This double-acting piston drives a gripper through a rod and also sets both ends of the stroke. Heights in mm from the cylinder's lower end face, piston down.

- Cylinder: 90 bore from 3.2 up, wider below; roof at 32.5, stroke 19.3. Both end faces bend least when loaded near the wall.
- Rod: 17.97 across, its end at 9.2, with an M8 thread. A 2 mm pin stands 2 proud of it, 6.3 out at 90°.
- Screw: M8 × 20 from below, tightened to 20 N m, over a bonded washer 14 × 1. The end face has a hollow for its head.
- Two magnetic switches outside the bore at 15.8° and 44.2°, each needing an 8 × 5 magnet behind it.
- Air at 3 to 8 bar on either side, entering at the wall; 5,090 N at most.
- Side load from the rod: 2.9 kN.
- Standard seal and guide ring.
- Yearly need: 400.

Stroke and cylinder fix the height: 32.5 − 19.3 = 13.2. Within it fit a guide band, an X-ring and a raised stop ring on each face. The rings run from 76 to 82 across, so the stop load lands near the wall.

It is turned from 7075-T6 in two chuckings, milled and anodised. The rim is 89.4, clear of the bore, and the acetal band takes the side load: 2,900 N on the 90 × 3.35 that bears with the piston down is 10 MPa. The seal's groove floor, 85.5 across, squeezes a 2.62 cord by 14%.

Two holes underneath, 7 and 6 across, take a peg key while the screw is tightened. At 76 apart each peg sees 20 / 0.076 = 263 N. Being unequal, they also show which way round the piston goes. They cut through the lower ring, and the magnet pockets through the upper one, so air reaches the middle of a piston on its stop. Two curved pockets, 6.5 deep, save mass.

The part in OpenSCAD (millimetres):

```openscad
// Piston. Its raised rings are the end stops

$fn = 96;

VALLEY_ANGLES = [270, 30, 150];
SWITCH_ANGLE = VALLEY_ANGLES[1];
SWITCH_X = 51.5;
SWITCH_Y = 13;
SWITCH_ANGLES = [for (s = [-1, 1]) SWITCH_ANGLE + s * atan2(SWITCH_Y, SWITCH_X)];
POINT_ANGLE = 140;
LEAD_IN = 0.5;
SMALL_LEAD_IN = 0.3;
BORE_D = 90;
ROD_D = 18;
X_GROOVE_W = 3;
PISTON_D = 89.4;  // the rim stays clear of the bore
LOWER_LAND = 1.1;
MIDDLE_LAND = 1;
UPPER_LAND = 1.6;
BAND_GROOVE_W = 4;
BAND_T = 1.55;
BAND_PLAY = 0.08;  // 0.04 after coating
PISTON_GROOVE_D = 85.5;
// a ring on each face stops close to the cylinder's wall
STOP_ID = 76;
STOP_OD = 82;
LOWER_STOP_H = 1.5;
UPPER_STOP_H = 1;
DISH_ANGLES = [SWITCH_ANGLE - 90, SWITCH_ANGLE + 90];  // two curved pockets between hub and ring
DISH_PCD = 54;
DISH_SPAN = 100;
DISH_W = 20;
DISH_DEPTH = 6.5;
DISH_R = 3;
ROD_SEAT_DEPTH = 3;
PISTON_HOLE_D = 8.5;
WASHER_SEAT_D = 15;
WASHER_SEAT_DEPTH = 2.5;
MAGNET_R = 37.5;
// the pockets also let the air through the upper ring
MAGNET_POCKET_D = 8.1;
MAGNET_POCKET_DEPTH = 5.5;
PIN_R = 6.3;
PIN_HOLE_D = 2.1;
PIN_HOLE_DEPTH = 2.5;
PIN_SINK_D = 3.5;
PEG_HOLES = [[SWITCH_ANGLE, 7], [SWITCH_ANGLE + 180, 6]];  // angle, diameter
PEG_R = 38;
PEG_DEPTH = 4.5;
BAND_GROOVE_D = BORE_D - BAND_PLAY - 2 * BAND_T;
BAND_MIDDLE = LOWER_STOP_H + LOWER_LAND + BAND_GROOVE_W / 2;
SEAL_MIDDLE = BAND_MIDDLE + BAND_GROOVE_W / 2 + MIDDLE_LAND + X_GROOVE_W / 2;
RIM_TOP = SEAL_MIDDLE + X_GROOVE_W / 2 + UPPER_LAND;
PISTON_H = RIM_TOP + UPPER_STOP_H;
rim = PISTON_D / 2;
eps = 0.01;

// Places on a circle, each with its x pointing outward.
module around(radius, angles, z = 0) {
    for (a = angles)
        rotate(a) translate([radius, 0, z]) children();
}

function point_length(d) = d / 2 / tan(POINT_ANGLE / 2);

// A blind hole with the drill's point, down from the origin.
module drilled(d, depth) {
    rotate_extrude()
        polygon([
            [0, -depth - point_length(d)],
            [d / 2, -depth],
            [d / 2, eps],
            [0, eps]
        ]);
}

// A 90 degree countersink, d across.
module sunk(d) {
    translate([0, 0, -d / 2])
        cylinder(h = d / 2 + eps, r1 = 0, r2 = d / 2 + eps);
}

// A flat-bottomed hole, with a lead-in that runs on through what stands proud of the face.
module pocket(d, depth, proud) {
    lead = SMALL_LEAD_IN + proud + eps;
    translate([0, 0, -depth])
        cylinder(h = depth, d = d);
    translate([0, 0, -SMALL_LEAD_IN])
        cylinder(h = lead, r1 = d / 2, r2 = d / 2 + lead);
}

// Cross-section of a curved pocket, with its floor's corners rounded.
module dish_section() {
    translate([0, -DISH_DEPTH])
        hull() {
            for (s = [-1, 1])
                translate([s * (DISH_W / 2 - DISH_R), DISH_R])
                    circle(DISH_R, $fn = 48);
            translate([-DISH_W / 2, DISH_R])
                square([DISH_W, DISH_DEPTH - DISH_R + eps]);
        }
}

// A curved pocket in the piston, about that angle.
module dish(angle) {
    rotate(angle - DISH_SPAN / 2)
        rotate_extrude(angle = DISH_SPAN, $fn = 192)
            translate([DISH_PCD / 2, 0]) dish_section();
    // round ends
    around(DISH_PCD / 2, [angle - DISH_SPAN / 2, angle + DISH_SPAN / 2])
        rotate_extrude()
            intersection() {
                dish_section();
                translate([0, -DISH_DEPTH - 1])
                    square([DISH_W, DISH_DEPTH + 2]);
            }
}

// Half section of everything that is turned.
module turned_section() {
    difference() {
        union() {
            polygon([
                [0, LOWER_STOP_H],
                [rim - SMALL_LEAD_IN, LOWER_STOP_H],
                [rim, LOWER_STOP_H + SMALL_LEAD_IN],
                [rim, RIM_TOP - SMALL_LEAD_IN],
                [rim - SMALL_LEAD_IN, RIM_TOP],
                [0, RIM_TOP]
            ]);
            translate([STOP_ID / 2, 0])
                square([(STOP_OD - STOP_ID) / 2, PISTON_H]);
        }

        // grooves: floor diameter, middle, width
        for (g = [[BAND_GROOVE_D, BAND_MIDDLE, BAND_GROOVE_W],
                  [PISTON_GROOVE_D, SEAL_MIDDLE, X_GROOVE_W]])
            translate([g[0] / 2, g[1] - g[2] / 2])
                square([rim - g[0] / 2 + eps, g[2]]);

        // rod hole, rod seat with its lead-in, washer seat
        translate([-eps, 0])
            square([PISTON_HOLE_D / 2 + eps, PISTON_H]);
        polygon([
            [0, RIM_TOP - ROD_SEAT_DEPTH],
            [ROD_D / 2, RIM_TOP - ROD_SEAT_DEPTH],
            [ROD_D / 2, RIM_TOP - LEAD_IN],
            [ROD_D / 2 + LEAD_IN + eps, RIM_TOP + eps],
            [0, RIM_TOP + eps]
        ]);
        square([WASHER_SEAT_D / 2, WASHER_SEAT_DEPTH]);
    }
}

module piston() {
    difference() {
        rotate_extrude($fn = 192) turned_section();

        for (angle = DISH_ANGLES)
            translate([0, 0, RIM_TOP]) dish(angle);

        translate([0, PIN_R, RIM_TOP - ROD_SEAT_DEPTH]) {
            drilled(PIN_HOLE_D, PIN_HOLE_DEPTH);
            sunk(PIN_SINK_D);
        }

        around(MAGNET_R, SWITCH_ANGLES, RIM_TOP)
            pocket(MAGNET_POCKET_D, MAGNET_POCKET_DEPTH, UPPER_STOP_H);

        for (peg = PEG_HOLES)
            around(PEG_R, [peg[0]], LOWER_STOP_H)
                rotate([180, 0, 0])
                    pocket(peg[1], PEG_DEPTH, LOWER_STOP_H);
    }
}

piston();
```
